- Joins palm, wrist tube and motor housing of a prosthetic hand, and holds the drive screw's bearings. 30 a year; its rim shows.
- Datum: palm's end face, x = 0 toward the elbow; radii from the screw's axis; angles from the palm side toward the thumb side.
- Palm: 44 mm bore, 2.8 deep, 51 mm outside. Three M3 screws pass through at radius 19, every 120° from 60°.
- Tube: 45 mm bore from x = 3, 50.4 mm outside, held by three radial M2.5 screws at x = 7, unevenly spaced: 143°, 233° and 315°.
- Motor housing: face at x = 11, 27 mm bore.
- Two angular contact bearings, 6 x 19 x 6, at x = -2.5 to 3.5 and 5 to 11. Their outer rings are parted here; the spacer between the inner rings is ground to suit.
- A 4 mm guide shaft is fixed at radius 12.5, toward the back of the hand.
- Two cable ways of 5.5 mm at radius 18.3, at 90° and 270°.
- Load: 1,360 N along the screw. Keep it light.

Palm, tube, housing and bearings must share one axis, so this is a turned ring of 6061-T6 with a spigot for each: 43.95, 44.95 and 26.95 mm, all 0.05 mm under their bores.

The bearing seats are 18.99 mm, a light press. Between them a shoulder 1.5 mm wide and 16 mm in bore parts the outer rings. It takes the screw's pull over 82 mm², about 17 MPa. It is bored from both sides, and its exact width need not be held closely, since the spacer is ground to the measured value.

The rim, about 51 mm across, stands 0.5 mm off the palm and leaves a clean shadow line. Only the rim is painted, so the spigots keep their size.

The guide shaft's hole is 3.98 mm, for a press fit. Eight more holes, five of 8 mm and three of 5 mm, take out metal between the bearings and the screws. All are drilled in a jig.

The model, in build123d:

```python
"""Wrist collar. Its painted rim shows between palm and tube; it holds the screw's bearings."""

import cmath
import math
from collections import namedtuple
from build123d import *

X = Vector(1, 0, 0)
PRESS = 0.02
RUN = 0.05
SCREW = 2.5
PITCH = {2: 0.4, 2.5: 0.45, 3: 0.5, 4: 0.7, 6: 1}
WRIST_R = 25.5
GUIDE_Y = 12.5
GUIDE_D = 4
COLLAR_WIDTH, SEAM = 3, 0.5
REGISTER_R = 22
REGISTER_DEPTH = 2.5
PLATE_END = 11
TUBE_SEAT = 22.5
WRIST_CIRCLE, WRIST_SCREWS, CABLE_CIRCLE, CABLE_WAYS, CABLE_D = 19, (60, 180, 300), 18.3, (90, 270), 5.5
LIGHTENING = [(8, 15.5, (-28, 5, 38, 122, 212)), (5, 13.8, (70, 250, 294))]  # diameter, circle and angles of the holes
BEARING_SIZE, BEARING_X = (6, 19, 6), (-2.5, 5)  # two 726C, back to back
BELL_R = (13.5, 15)
TUBE_OUTSIDE = [(COLLAR_WIDTH, 25.2), (65, 22), (104, 22)]
TUBE_SCREWS, TUBE_SCREW_X = (143, 233, 315), (7, 97)  # angles, unevenly spaced to match the tube's holes; x at the tube's two ends, of which the first is here


def polar(radius, angle):
    point = cmath.rect(radius, math.radians(angle))
    return point.real, point.imag


def around(x, radius, angle):
    """A point on a circle about the forearm's axis."""
    a, b = polar(radius, angle)
    return Vector(x, -a, b)


Bore = namedtuple("Bore", "at way d depth kind sink", defaults=("drill", 0))  # kind: drill, ream, tap or flat; sink: a countersink's diameter


def rod(at, way, d, length):
    return Solid.make_cylinder(d / 2, length, Plane(at, z_dir=way))


def drill(bores):
    """Cuts holes; a tapped one is drilled three and a half pitches deeper than its thread."""
    tools = []
    for b in bores:
        at, way = Vector(b.at), Vector(b.way).normalized()
        tools.append(rod(at, way, b.d, b.depth))
        if b.kind == "tap":
            tools.append(rod(at, way, b.d - PITCH[b.d], b.depth + 3.5 * PITCH[b.d]))
        if b.sink:
            tools.append(Solid.make_cone(b.sink / 2 + 1, b.d / 2 - 0.2, (b.sink - b.d) / 2 + 1.2, Plane(at - way, z_dir=way)))
    add(tools, mode=Mode.SUBTRACT)


def spun(profile, axis=Axis.X):
    """A turned body from (place along the axis, radius) corners."""
    points = [(s, r, 0) if axis == Axis.X else (r, 0, s) for s, r in profile]
    return Solid.revolve(Face(Wire.make_polygon(points)), 360, axis)


BEARING_R, SHOULDER_R = (BEARING_SIZE[1] - PRESS / 2) / 2, 8
PLATE_OUTSIDE = [(-REGISTER_DEPTH, REGISTER_R - 0.5), (0.5 - REGISTER_DEPTH, REGISTER_R - RUN / 2), (0, REGISTER_R - RUN / 2), (0, WRIST_R - 1), (SEAM, WRIST_R - 1), (SEAM, WRIST_R - 0.1),
                 (COLLAR_WIDTH, TUBE_OUTSIDE[0][1]), (COLLAR_WIDTH, TUBE_SEAT - RUN / 2), (PLATE_END - 0.5, TUBE_SEAT - RUN / 2), (PLATE_END, TUBE_SEAT - 0.5), (PLATE_END, BELL_R[0] - RUN / 2),
                 (PLATE_END + 1.2, BELL_R[0] - RUN / 2), (PLATE_END + 1.5, BELL_R[0] - 0.3)]
PLATE_INSIDE = [(-REGISTER_DEPTH, BEARING_R + 0.3), (0.3 - REGISTER_DEPTH, BEARING_R), (BEARING_X[0] + BEARING_SIZE[2], BEARING_R), (BEARING_X[0] + BEARING_SIZE[2], SHOULDER_R),
                (BEARING_X[1], SHOULDER_R), (BEARING_X[1], BEARING_R), (PLATE_END + 1.2, BEARING_R), (PLATE_END + 1.5, BEARING_R + 0.3)]


def radial(x, radius, angles, d, depth, kind="drill", sink=0):
    return [Bore(around(x, radius, a), -around(0, 1, a), d, depth, kind, sink) for a in angles]


def flange_holes(x, depth):
    return [*(Bore(around(x, WRIST_CIRCLE, a), X, 3.4, depth) for a in WRIST_SCREWS), *(Bore(around(x, CABLE_CIRCLE, a), X, CABLE_D, depth) for a in CABLE_WAYS)]


PLATE_HOLES = [*flange_holes(-REGISTER_DEPTH, 16), Bore((-REGISTER_DEPTH, GUIDE_Y, 0), X, GUIDE_D - PRESS, 16, "ream"),
               *(Bore(around(-REGISTER_DEPTH, circle, a), X, d, 16) for d, circle, angles in LIGHTENING for a in angles),
               *radial(TUBE_SCREW_X[0], TUBE_SEAT, TUBE_SCREWS, SCREW, 5, "tap")]
profile = PLATE_OUTSIDE + PLATE_INSIDE[::-1]
axis = Axis.X
bores = PLATE_HOLES

with BuildPart() as piece:
    add(spun(profile, axis))
    if bores:
        drill(bores)

result = piece.part
```
